Inside a robot's wrist a pinion shaft, 8 mm thick, turns at up to about 380 rpm in two 8 × 19 × 6 mm ball bearings that share one 19 mm bore. This piece sets their distance. The bore is 40 mm deep from its shoulder to the face where a cover plate presses on the front bearing's outer ring. The outer rings are solid from 15.7 mm diameter outward, and the turning inner rings measure 11.6 mm. The gears push along the shaft with about 100 N, in grease. At one a robot, 400 a year are wanted.

The cover plate can only hold both bearings if the push passes from one outer ring to the other, so the spacer is a plain tube between them, turned from C45 bar.

Its length is what the bore leaves: 40 - 2 × 6 = 28 mm. That is the nominal length, as drawn. Each bearing may be up to 0.12 mm narrower than 6 mm, which would leave the stack as much as 0.24 mm loose under the plate. So the spacer is turned 0.4 mm long, then ground to the measured depth of its bore less the measured widths of its two bearings, plus 0.02 to 0.05 mm, so that the plate nips the whole stack.

The outside is 18.96 mm and slides into the 19 mm bore without sticking. The 14 mm bore covers all of the solid part of the outer rings and stays 1.2 mm a side clear of the inner ones.

That leaves 128 mm² of steel, under 1 MPa at 100 N. The wall is there for a square seat, not for strength.

CAD program (CadQuery, mm):

```python
"""Bearing spacer."""

import cadquery as cq

FIT = 0.04
BEARING_698 = (8, 19, 6)
PINION_BEARINGS = (27, 61)

SPACER_L = PINION_BEARINGS[1] - PINION_BEARINGS[0] - BEARING_698[2]

result = (
    cq.Workplane("XY")
    .circle((BEARING_698[1] - FIT) / 2)
    .circle(14 / 2)
    .extrude(SPACER_L)
    .edges("%CIRCLE")
    .chamfer(0.3)
)
```
